- In a three-way valve, this ball joins the front port to the left one, and after a quarter turn anticlockwise (seen from above) to the right one.
- Four ring seats hold it, left, right, front and rear. Their faces are spherical with a 27 mm radius and touch it between 13 and 17 mm from each port's axis.
- From the ball's centre, the stem's tang reaches down to height 19. It is 7.5 mm thick and 24 mm long, in line with the front port at the first position. The stem's collar starts at 26.5. A sprung contact in the tang's middle presses on the ball at 18.5.
- The ball goes in from the front, over the tang, and must be free to shift onto the shut port's seat.
- Passage at least 22 mm. Liquid trapped around the ball must be able to escape.
- 40 bar; 25 Nm to turn, 91 Nm if blocked.
- 5,000 a year.

The seats fix a 54 mm sphere. Two 25 mm bores meet at a right angle and end in domes, which a drill couldn't leave, so the passage is cast. The 316 casting has 0.7 mm stock outside for turning and grinding.

The mouths sweep over soft seats, so they are rounded to R1. The rounding ends 14 mm from the bore's axis and leaves about 3 mm of seat in contact.

The slot is 8 mm wide, 0.5 more than the tang, so the ball can shift onto its seat. It runs right across, so that the ball slides on from the front. Its floor at 18.5 leaves 6 mm over the bore. The top is flat at 26, clear of the stem's collar.

A 3 mm hole through the slot's floor, 14 mm off centre and clear of the tang, relieves trapped liquid into the bore. With the ball blocked, I estimate 175 MPa on the slot's sides, of 205 yield. That is the weak spot.

The part in CadQuery (millimetres):

```python
"""Ball."""

import cadquery as cq

BALL_D, FLOW_D = 54, 25  # ball size
BALL_TOP, BALL_FLOOR, SLOT_W, SLOT_Z = 26, 10, 8, 18.5
LIP_R = 1  # rounds the ball's mouths, which sweep over the seats
VENT_D, VENT_AT = 3, 14  # hole in the slot's floor that relieves the body's cavity into the bore
PORT_AT = 57


def ball_core():
    """One leg of the L, with a domed end."""
    dome_r = BALL_FLOOR + 2
    return (
        cq.Workplane("XZ")
        .moveTo(0, PORT_AT)
        .lineTo(FLOW_D / 2, PORT_AT)
        .lineTo(FLOW_D / 2, dome_r - BALL_FLOOR)
        .tangentArcPoint((FLOW_D / 2 - dome_r, -BALL_FLOOR), relative=False)
        .lineTo(0, -BALL_FLOOR)
        .close()
        .revolve(360, (0, 0), (0, 1))
    )


left = ball_core().rotate((0, 0, 0), (0, 1, 0), -90)
front = ball_core().rotate((0, 0, 0), (1, 0, 0), 90)

slot = (
    cq.Workplane("XY", origin=(0, 0, SLOT_Z))
    .rect(SLOT_W, BALL_D)
    .extrude(BALL_D)
)
vent = cq.Workplane("XY", origin=(0, -VENT_AT, 0)).circle(VENT_D / 2).extrude(BALL_TOP)

ball = (
    cq.Workplane("XY")
    .sphere(BALL_D / 2)
    .intersect(cq.Workplane("XY").cylinder(2 * BALL_TOP, BALL_D))
    .cut(left)
    .cut(front)
    .edges("<X or <Y")
    .fillet(LIP_R)
    .cut(slot)
    .cut(vent)
)

result = ball
```
